This joins a drone's landing leg to the frame. Three legs each, so 300 a year.

Measure along the leg's axis, which slopes 43° down and outward; zero is where it crosses the frame's datum. The frame offers a fork 24 mm deep, from 8 above zero to 16 below. Its vertical slot, 8.2 mm wide, is closed 27 mm inward of zero, measured level, and open at the fork's outer end, 18 mm outward. Two level M4 screws cross it at -3 and 15. The leg is a tube, 18 mm outside and 15 inside, whose upper end lies at 36. A level M4 bolt crosses it at 46.

In the hardest landing the rear leg takes 580 N, straight up, at a sole 247 mm out from the tube's end, measured level. Nothing may yield. Mud and wet grass are normal.

Bending decides everything. At the tube's end it is 580 × 0.247 = 143 N m, and whatever enters a 15 mm bore must carry it. A solid 14.8 mm spigot has 318 mm³, so 450 MPa. Of the common aluminiums only 7075, yielding near 500, will do, and there is no room to hollow it out.

The plug is turned from bar, 18 mm across, with the spigot running 36 mm into the tube. The tube butts on the shoulder, so the bolt mainly stops it pulling off. The spigot meets that shoulder just where the 450 MPa stands, and in a sharp corner repeated hard landings could start a crack. So the corner has a radius of 0.8 mm, and the tube's designer is asked for a 1 mm chamfer at the mouth of the bore to clear it, which leaves 0.5 mm of the wall to butt. The radius still raises the stress at its surface some 1.8 times, past yield in a thin skin, so after a landing of the hardest kind the tube is drawn off and the corner looked over for cracks.

The upper end is milled to a tang 8 mm thick but left 18 mm tall, since the load bends it vertically. The fork's screws are 18 mm apart and take up to 160/0.018 = 8.9 kN; on 8 mm of tang that is 280 MPa of bearing. All holes are level, across the neutral axis, where they cost least strength. Black anodising protects it.

CAD program (CadQuery, mm):

```python
"""Leg plug. z runs down the leg from the brief's zero, so the tang, its upper end, is at the bottom here; y lies level."""

import cadquery as cq

SIDES = (1, -1)

LEG_D = 18
TANG_T, TANG, TANG_HOLES, LEG_FROM, LEG_BOLT_AT, PLUG_END, PLUG_D = 8, (-24, 33), (-3, 15), 36, 46, 72, 14.8  # measured along the leg
LEG_HOLE = 4.2
ROOT_R = 0.8  # between spigot and shoulder; a 1 mm chamfer in the tube's bore clears it

PLUG_PROFILE = [(LEG_D / 2 - 1, TANG[0]), (LEG_D / 2, TANG[0] + 1), (LEG_D / 2, LEG_FROM), (PLUG_D / 2, LEG_FROM), (PLUG_D / 2, PLUG_END - 1), (PLUG_D / 2 - 1, PLUG_END)]

part = (
    cq.Workplane("XZ")
    .polyline([(0, TANG[0]), *PLUG_PROFILE, (0, PLUG_END)])
    .close()
    .revolve(360, (0, 0), (0, 1))
    .edges(cq.selectors.BoxSelector((-LEG_D / 2 + 0.1, -LEG_D / 2 + 0.1, LEG_FROM - 0.1), (LEG_D / 2 - 0.1, LEG_D / 2 - 0.1, LEG_FROM + 0.1), boundingbox=True))
    .fillet(ROOT_R)
)

for s in SIDES:
    part = part.cut(
        cq.Workplane("XY")
        .box(2 * LEG_D, LEG_D - TANG_T / 2, TANG[1] - TANG[0])
        .translate((0, s * (LEG_D + TANG_T / 2) / 2, sum(TANG) / 2))
    )

holes = (
    cq.Workplane("XZ")
    .pushPoints([(0, z) for z in (*TANG_HOLES, LEG_BOLT_AT)])
    .circle(LEG_HOLE / 2)
    .extrude(LEG_D, both=True)
)

result = part.cut(holes)
```
